A lifting column has nested square tubes. Its drive could push a moving tube out too far, so a pair of these parts on each of two moving tubes must end the stroke at 250 mm. Twenty a year.

From the moving tube's lower end, in mm:
- The tube's foot forms a ledge at height 0 that stands 2.75 out from the tube.
- With the lift down, the underside of the guide that is to be met is at height 395.
- The gap between the tubes is 3.5.
- The tube and foot take M4 screws at height 11, ±16 from the side's middle.
- A 6 mm passage for an adjusting key is needed at height 50, ±22.5.
- The narrower tube is 80 wide, with 8 radius corners.
- Each pair stops 5000 N.

The length follows from the stroke: 395 − 250 = 145 mm. The strip stands on the foot's ledge and meets the guide with its top end, so the push runs straight down it and the screws only keep it in place.

It is 3 mm sheet, which leaves 0.5 mm in the gap. At 60 mm wide it stays on the flat of the narrower tube, which is 64 mm between its corners. Each strip takes 2500 N. Across the two key holes that is 2500/(48 × 3) = 17 MPa. Taken as pinned at both ends it would buckle at π² × 70,000 × 135/145² = 4.4 kN, and the tubes on either side hold it as well.

The M4 holes are countersunk, since no screw head fits in the gap. I use 5052 sheet, laser-cut, then drilled and countersunk. All four are alike, with key holes in each, so none can be fitted in the wrong place.

The part in FreeCAD (millimetres):

```python
"""Stop strip. Stands on a moving tube's foot, and meets the collar above at full stroke; y is the height"""

import FreeCAD as App
import Part
from FreeCAD import Vector

CLEAR = {2: 2.2, 3: 3.4, 4: 4.5, 5: 5.5, 6: 6.6, 8: 9}
SUNK_HEAD = 2.24  # ISO 10642 head, in diameters
TUBE_W = (110, 95, 80)
TUBE_Z = ((362, 803), (408, 860), (465, 888))
SLIDER_H = 22
PLUG_H = 22
FOOT_PAD_INSET = 25
PAD_KEY_HOLE = 6  # with the lift down, a key reaches every foot pad through the tubes outside it
TUBE_SCREW_SPACING = 32
STAGE_STROKE, STOP_W, STOP_T = 250, 60, 3
STOP_L = TUBE_Z[0][1] - TUBE_Z[1][0] - STAGE_STROKE
LIFT_NUT_FLANGE_T = 8


def plain(shape, p, d, depth):
    """A hole from p, down z."""
    return shape.cut(Part.makeCylinder(d / 2, depth, p - Vector(0, 0, depth)))


def sunk(shape, p, d, depth):
    """A clearance hole, countersunk for ISO 10642."""
    shape = plain(shape, p, CLEAR[d], depth)
    h = (SUNK_HEAD * d - CLEAR[d]) / 2
    return shape.cut(Part.makeCone(CLEAR[d] / 2, SUNK_HEAD * d / 2, h, p - Vector(0, 0, h)))


def key_holes(stage):
    """The lines of a foot's pads with the lift down, in one side of the tube: place across it, and height over the floor."""
    spacing = TUBE_W[stage - 1] - 2 * FOOT_PAD_INSET
    z = TUBE_Z[stage][0] + (LIFT_NUT_FLANGE_T - SLIDER_H) / 2
    return [(s * spacing / 2, z) for s in (-1, 1)]


part = Part.makeBox(STOP_W, STOP_L, STOP_T, Vector(-STOP_W / 2, 0, 0))
part = part.makeFillet(2, [e for e in part.Edges if e.BoundBox.ZLength > STOP_T / 2])
for s in (-1, 1):
    part = sunk(part, Vector(s * TUBE_SCREW_SPACING / 2, PLUG_H / 2, STOP_T), 4, STOP_T)
for y, z in key_holes(2):
    part = plain(part, Vector(y, z - TUBE_Z[1][0], STOP_T), PAD_KEY_HOLE, STOP_T)

result = part
Part.show(result)
```
